A hand-turned screw locks each folding arm of a crop-spraying drone by holding a tongue of the swinging half over the fixed half. Heights count from the top of the fixed half's M6 insert, 10 mm long: the tongue lies from 0.35 to 6.35 mm, with an open 6.5 mm slot and a 90 degree countersink, 12.4 mm wide at the top. The tongue is free once the screw has risen 6.2 mm; the screw must then stay captive, and further turning must not strain its stop. A sprung 3 mm ball at 9.55 mm, its tip 6.5 mm from the axis, must keep it from shaking loose. Its 6 mm hand bar has a 4.95 × 11 mm spigot and passes over a boss 13.75 mm high. Cables run 20.7 mm below. Landings pull the tongue sideways with 350 N, outdoors among farm chemicals; 1,800 are needed a year.

The screw is wetted, clicked and turned daily, so I turn it from 420 stainless bar and mill the flutes. A 90 degree cone, widening from 6 to 14 mm, finds the countersink and centres the tongue. Above it, twelve flutes 0.5 mm deep give the ball a click every 30 degrees.

The thread stands 6.5 mm deep in the insert and runs out after 6.5 turns, just after the tongue is free. Below it a plain 4.6 mm pilot slides through the insert. A clip in its 3.2 mm groove stops the screw at 7 mm, when no thread is left to force it. The shank ends 18.8 mm below the insert's top, clear of the cables.

The 11 mm head matches the bar's spigot, and its 5 mm cross hole lifts the bar 0.5 mm over the boss. At the insert's mouth, 350 N × 4.75 mm on a 4.77 mm thread core gives about 156 MPa. The sloping cone also lifts the screw on one side, which brings the stress to as much as 330 MPa. Annealed 420 yields at about 345 MPa, so the bar is bought quenched and tempered, with a yield of at least 500 MPa.

CAD program (CadQuery, mm):

```python
"""Lock screw. z counts from the foot of its cone, which stands 3.23 over the insert's top when locked.
KNUCKLE_FLAT, TONGUE_Z, TONGUE_TOP, LOCK_Z and LOCK_INSERT_Z count from the arm's axis, 20.25 under that top."""

import cadquery as cq

PITCH = {3: 0.5, 4: 0.7, 5: 0.8, 6: 1}
KNUCKLE_FLAT = 20.5
TONGUE_T = 6
LOCK_D = 6
LOCK_HEAD = 11
LOCK_HEAD_H = 18.5
LOCK_SHANK = 22
LOCK_TURNS = 7
LOCK_CONE, LOCK_SEAT, LOCK_DRAW = 14, 12.4, 0.1  # the cone gathers 3 mm, and its seat lies a little outboard, so that it draws the knuckles together
LOCK_INSERT_L = 10
LOCK_INSERT_SUNK = 0.25
LOCK_ENGAGED = 6.5
LOCK_PILOT = 4.6
LOCK_GROOVE = 3.2
LOCK_CLIP_T = 0.6
FLUTES, FLUTE_D, FLUTE_DEEP, FLUTE_TOP = 12, 4, 0.5, 10  # a sprung ball clicks into these, so that the screw can't shake loose
HANDLE_D = 5
HANDLE_Z = 14

TONGUE_Z = KNUCKLE_FLAT + 0.1
TONGUE_TOP = TONGUE_Z + TONGUE_T
LOCK_Z = TONGUE_TOP - (LOCK_SEAT - LOCK_D) / 2 + 0.8 * LOCK_DRAW  # the foot of the cone, as it bears on the inboard horns of its seat
LOCK_INSERT_Z = KNUCKLE_FLAT - LOCK_INSERT_SUNK - LOCK_INSERT_L
LOCK_THREAD_END = KNUCKLE_FLAT - LOCK_INSERT_SUNK - LOCK_ENGAGED - LOCK_Z
LOCK_OUTLINE = [(0, -LOCK_SHANK), (LOCK_PILOT / 2 - 0.3, -LOCK_SHANK), (LOCK_PILOT / 2, 0.3 - LOCK_SHANK), (LOCK_PILOT / 2, LOCK_THREAD_END - (LOCK_D - LOCK_PILOT) / 2),
                (LOCK_D / 2, LOCK_THREAD_END), (LOCK_D / 2, 0), (LOCK_CONE / 2, (LOCK_CONE - LOCK_D) / 2), (LOCK_CONE / 2, FLUTE_TOP), (LOCK_HEAD / 2, FLUTE_TOP),
                (LOCK_HEAD / 2, LOCK_HEAD_H - 0.8), (LOCK_HEAD / 2 - 0.8, LOCK_HEAD_H), (0, LOCK_HEAD_H)]
LOCK_CLIP_Z = LOCK_INSERT_Z - LOCK_TURNS * PITCH[LOCK_D] - LOCK_CLIP_T - LOCK_Z  # the clip meets the insert when the tongue is free

clip_groove = (
    cq.Workplane("XY", origin=(0, 0, LOCK_CLIP_Z))
    .circle(LOCK_CONE / 2)
    .circle(LOCK_GROOVE / 2)
    .extrude(LOCK_CLIP_T + 0.05)
)
flutes = (
    cq.Workplane("XY")
    .polarArray((LOCK_CONE + FLUTE_D) / 2 - FLUTE_DEEP, 0, 360, FLUTES)
    .circle(FLUTE_D / 2)
    .extrude(FLUTE_TOP)
)
handle_hole = cq.Workplane("YZ", origin=(-10, 0, HANDLE_Z)).circle(HANDLE_D / 2).extrude(20)

screw = (
    cq.Workplane("XZ")
    .polyline(LOCK_OUTLINE)
    .close()
    .revolve(360, (0, 0, 0), (0, 1, 0))
    .cut(clip_groove)
    .cut(flutes)
    .cut(handle_hole)
)

result = screw
```
